Design the toothed piece on the motor that spins a toy's light ring. 100,000 are needed a year.
- Motor shaft: plain steel, 1.0 mm, no flat. Positions are along it, from the gearbox's middle: the motor's boss ends at -5.3 and the shaft at -2.1.
- Mating wheel: nylon, 32 teeth, module 0.5, 20 degrees, profile shift -0.3, from -4.7 to -2.5, with its axis 10 mm away.
- The wheel must turn at a quarter of the motor's speed.
- Parts of another gear sweep past from -0.4 onward.
- 9,600 rpm; 0.35 mN m running, 1.2 mN m stalled, in both directions.
- It goes on by a straight push and must not turn or creep on the shaft.

A quarter of the speed on a 32-tooth wheel means 8 teeth. So few would be badly undercut at standard proportions, so I shift the profile by +0.3. That thickens the roots and matches the wheel's -0.3, which keeps the distance at 10 mm.

Stalled, the teeth carry only 1.2 / 2 = 0.6 N, so brass isn't needed. Moulded acetal runs quietly on nylon and costs little.

The bore is 0.98 mm on the 1.0 mm shaft, a light press that drives both ways without a flat. About 1 mm of acetal is left between bore and tooth root, enough to keep the grip without splitting.

The piece is 2.7 mm long, from -4.8 to -2.1. It covers the wheel's width with a little over at each end, clears the motor's boss by 0.5 mm and ends flush with the shaft. A small countersink on the motor side starts it on the shaft.

CAD program (FreeCAD, mm):

```python
"""Pinion."""

import math
import FreeCAD as App
import Part
from FreeCAD import Vector

MOTOR_SHAFT_D = 1
SHAFT_PRESS = 0.02
MODULE, SHIFT, BACKLASH = 0.5, 0.3, 0.1
Z_PINION = 8
PINION_FACE = (-4.8, -2.1)


def teeth(count, shift, z):
    """A 20 degree involute gear, with a tooth on +x."""
    pitch_r, pressure = MODULE * count / 2, math.radians(20)
    base, tip, root = pitch_r * math.cos(pressure), pitch_r + MODULE * (1 + shift), pitch_r - MODULE * (1.25 - shift)
    tip -= 0.1 * MODULE * (shift > 0)
    involute = lambda a: math.tan(a) - a
    half = lambda r: ((MODULE * (math.pi / 2 + 2 * shift * math.tan(pressure)) - BACKLASH / 2) / (2 * pitch_r)
                      + involute(pressure) - involute(math.acos(min(base / r, 1))))
    at = lambda r, a: Vector(r * math.cos(a), r * math.sin(a), z)
    start = base if base > root + 0.1 else root
    radii = [start + (tip - start) * k / 4 for k in range(5)]
    edges = []
    for k in range(count):
        mid, step = 2 * math.pi * k / count, 2 * math.pi / count
        flanks = []
        for side in (-1, 1):
            flank = []
            if start > root:
                flank.append(Part.LineSegment(at(root, mid + side * half(start)),
                                              at(start, mid + side * half(start))).toShape())
            curve = Part.BSplineCurve()
            curve.interpolate([at(r, mid + side * half(r)) for r in radii])
            flank.append(curve.toShape())
            flanks.append(flank)
        top = Part.LineSegment(at(tip, mid - half(tip)), at(tip, mid + half(tip))).toShape()
        gap = Part.Arc(at(root, mid + half(start)), at(root, mid + step / 2),
                       at(root, mid + step - half(start))).toShape()
        edges += flanks[0] + [top] + flanks[1][::-1] + [gap]
    return Part.Face(Part.Wire(edges))


pinion = teeth(Z_PINION, SHIFT, PINION_FACE[0]).extrude(Vector(0, 0, PINION_FACE[1] - PINION_FACE[0]))

bottom = Vector(0, 0, PINION_FACE[0])
sink_r = MOTOR_SHAFT_D / 2 + 0.15
bore = Part.makeCylinder((MOTOR_SHAFT_D - SHAFT_PRESS) / 2, 4, bottom)
sink = Part.makeCone(sink_r, 0, sink_r, bottom)

result = pinion.cut(bore).cut(sink)
Part.show(result)
```
